- The outermost skin of a keypad with lamps and red digits behind it. Operators press it in gloves, and it is wiped with water and alcohol.
- It lies in a pocket 249 x 41.6 mm with 3.2 mm corners, centred 10.5 mm right of the panel's middle.
- A metal frame with a 245 x 38 mm window, on the same centre, is bonded over its edge.
- A lock with a 12 mm barrel and a 17.5 mm square flange passes through, 98 mm left of the panel's middle and 6.9 mm above it.
- Below is a bonded layer with openings of 12.8 x 11 mm over most keys. Each key's snap dome takes 2.6 N and moves 0.35 mm; the total may not exceed 5 N.
- Legends must not wear off.
- Quantity: 200 a year.

Every opening in this skin is a way in for liquid, so there is only one: a 12.7 mm hole for the lock, which the flange covers by 2.4 mm all round. Keys, lamps and digits all work through the film.

Clear polyester stands water and alcohol, and lets the legends be printed on the back, where neither finger nor cloth touches them. The film is 0.1 mm thick. Bending stiffness rises with the cube of thickness, so 0.2 mm would be eight times as stiff in bending and leave less of the force allowance.

The sheet is laser cut to 248.5 x 41.1 mm. That leaves 0.25 mm to the pocket and puts a rim of about 1.5 mm or more under the frame.

CAD program (OpenSCAD, mm):

```openscad
// Overlay. One unbroken clear film over keys, lamps and displays; its legends are printed on the back.

$fn = 96;

fascia_h = 41.6;
pad_x = 10.5;
pad_r = 3.2;
pad_play = 0.25;
pocket_w = 249;
pocket_h = fascia_h;  // the fascia is bonded over the keypad's rim and to the bezel
overlay_t = 0.1;
lock = [-98, 6.9];
lock_d = 12.2;

module rounded_rectangle(w, h, r) {
    offset(r) square([w - 2 * r, h - 2 * r], center = true);
}

module keypad_layer(t) {
    linear_extrude(t)
        difference() {
            translate([pad_x, 0])
                rounded_rectangle(pocket_w - 2 * pad_play, pocket_h - 2 * pad_play, pad_r);
            translate(lock) circle(d = lock_d + 2 * pad_play);
        }
}

keypad_layer(overlay_t);
```
